Two of these, facing each other, pick round carbide blanks out of a pallet and hold them upright in a grinder. Depths are from the seat under the gripper's jaw.

- The jaw has a wall on the finger's outer side, reaching 8 down and standing 17.5 from the middle when open. Two M3 screws pass through it at depth 3.6, 7.2 apart.
- Open, the gripping faces are 13 apart; each jaw closes by 5.
- Blanks of Ø6 to 12 must be centred, and held straight.
- The fingers come down over a standing blank that may be 3 off in the closing direction. They must reach at least 60 down.
- An M3 stop screw goes in the outer side at depth 38.
- Up to 100 N a finger. Abrasive dust, coolant.
- 2,000 a year.

A 120° groove, 1.8 deep, runs down the gripping face. A Ø6 blank sits in it with the faces 3.3 mm apart, just inside the jaws' travel, and a Ø12 blank still rests on the flanks. A Ø9 relief parts the groove into two seats, so the blank is held at two places and can't rock on a high spot.

The face is 42 mm long. Below it the inside slopes away to a 3 mm tip at 66. With the jaws open the mouth is then 29 mm wide, which catches a blank that stands off its place.

The body is 11 × 13 mm. With 100 N at the lower seat, 30 mm under the jaw's wall, each M3 screw is pulled with 100 × 30 / 4.4 / 2 = 340 N, which is light. Carbide and grit would wear aluminium quickly, so it is C45, milled all round and blackened.

The part in OpenSCAD (millimetres):

```openscad
// Finger, as it stands in the open gripper: the seat under the jaw is at z = -93, and x = 0 is the middle between the two fingers.

$fn = 96;
eps = 0.2;

PITCH = 0.5;  // M3

// the fingers centre blanks of 6 to 12
VEE_DEPTH = 1.8;
VEE_ANGLE = 120;
VEE_RELIEF_D = 9;
VEE_RELIEF_Z = -122.5;

FINGER_GAP = 13;
FINGER_W = 11;
FINGER_T = 13;
FINGER_TOP = -93;
FINGER_KNEE = -135;
FINGER_TIP = -159;
TIP_W = 3;
FINGER_BREAK = 0.5;

JAW_BOTTOM = -101;
FINGER_SCREW_D = 3;
FINGER_SCREW_DEPTH = 6;
FINGER_SCREW_Y = 3.6;
STOP_SCREW_Z = -131;

inner = FINGER_GAP / 2;
outer = inner + FINGER_W;
half = VEE_DEPTH * tan(VEE_ANGLE / 2);

// A blind tapped hole; its mouth is at z = 0 and looks up.
module tapped_hole(d, depth, pitch) {
    r = d / 2;
    core = (d - pitch) / 2;
    drilled = depth + 2 * pitch;
    rotate_extrude()
        polygon([
            [0, eps], [r, eps], [r, -depth], [core, -depth],
            [core, -drilled], [0, -drilled - core * tan(20)]
        ]);
}

module finger_outline() {
    polygon([
        [inner, FINGER_TOP],
        [inner, FINGER_KNEE],
        [outer - TIP_W, FINGER_TIP],
        [outer - FINGER_BREAK, FINGER_TIP],
        [outer, FINGER_TIP + FINGER_BREAK],
        [outer, FINGER_TOP - FINGER_BREAK],
        [outer - FINGER_BREAK, FINGER_TOP]
    ]);
}

module vee_groove() {
    translate([0, 0, FINGER_TIP - eps])
        linear_extrude(FINGER_TOP - FINGER_TIP + 2 * eps)
            polygon([
                [inner - eps, -half], [inner, -half], [inner + VEE_DEPTH, 0],
                [inner, half], [inner - eps, half]
            ]);
}

module finger_holes() {
    screw_z = (FINGER_TOP + JAW_BOTTOM) / 2 + 0.4;
    for (p = [[-FINGER_SCREW_Y, screw_z], [FINGER_SCREW_Y, screw_z], [0, STOP_SCREW_Z]])
        translate([outer, p[0], p[1]])
            rotate([0, 90, 0])
                tapped_hole(FINGER_SCREW_D, FINGER_SCREW_DEPTH, PITCH);
}

// Parts the V-groove into two seats, so that it holds a blank at two places along its length.
module vee_relief() {
    translate([inner - eps, 0, VEE_RELIEF_Z])
        rotate([0, 90, 0])
            cylinder(d = VEE_RELIEF_D, h = VEE_DEPTH + 0.4 + eps);
}

module finger() {
    difference() {
        rotate([90, 0, 0])
            linear_extrude(FINGER_T, center = true)
                finger_outline();
        vee_groove();
        finger_holes();
        vee_relief();
    }
}

finger();
```
